A lobby robot's laser scanner stands in a round hole of its deck and needs something to stand on, just below the deck.

Datum: the scanner's axis, at its base; x across, y along.
- Scanner: 76 mm across, 190 g, flat base with four M3 threads at (±20, ±20), open from below.
- Support: four standoffs hang from the deck and end level with the scanner's base, with M3 threads at (±48, ±20).
- The scanner must sit parallel to the standoffs' ends, since it measures out to 25 m.
- 35 mm is free underneath, and screws are driven from there.
- Shocks of 5 g when the robot rolls off a sill.
- Dry, indoors.
- 300 a year.

Scanner base and standoff ends lie in one plane, so a flat plate does the whole job and there is no bend to upset the level. I laser cut it from 2.28 mm 5052 aluminium, 110 × 56 with 6 mm corners. That leaves 7 mm from the outer holes' centres to the ends and 8 mm to the long edges.

All eight holes are 3.4 mm, plain clearance for M3, because the threads are in the scanner and the standoffs. Every screw goes in from below.

At 5 g the scanner pulls with 9.3 N, half to each end, 28 mm from the standoffs. That is 130 N mm on a section of about 43 mm³, or 3 MPa. Thinner sheet would carry it too; this gauge stays flat in handling.

The part in build123d (millimetres):

```python
"""Scanner plate."""

from build123d import *

SHEET = 2.28
CLEAR = {2.5: 2.9, 3: 3.4, 4: 4.5, 5: 5.5, 6: 6.6}


def both(*points):
    """Each point and its mirror image across the middle plane."""
    return [(side * x, *rest) for x, *rest in points for side in (1, -1)]


def corners(across, along):
    return both((across / 2, along / 2), (across / 2, -along / 2))


SCANNER_POSTS = corners(96, 40)
SCANNER_HOLES = corners(40, 40)
CUT = Mode.SUBTRACT


def drills(points, d, plane=Plane.XY, span=(-300, 300)):
    """Holes square to a plane."""
    return [Solid.make_cylinder(d / 2, span[1] - span[0], Plane(plane.from_local_coords((x, y, span[0])), z_dir=plane.z_dir)) for x, y in points]


def rounded(size, radius, x=0, y=0, more=0):
    with BuildSketch() as sketch:
        with Locations((x, y)):
            RectangleRounded(size[0] + more, size[1] + more, radius)
    return sketch.sketch


with BuildPart() as part:
    extrude(rounded((110, 56), 6), -SHEET)
    add(drills(SCANNER_POSTS + SCANNER_HOLES, CLEAR[3]), mode=CUT)

result = part.part
```
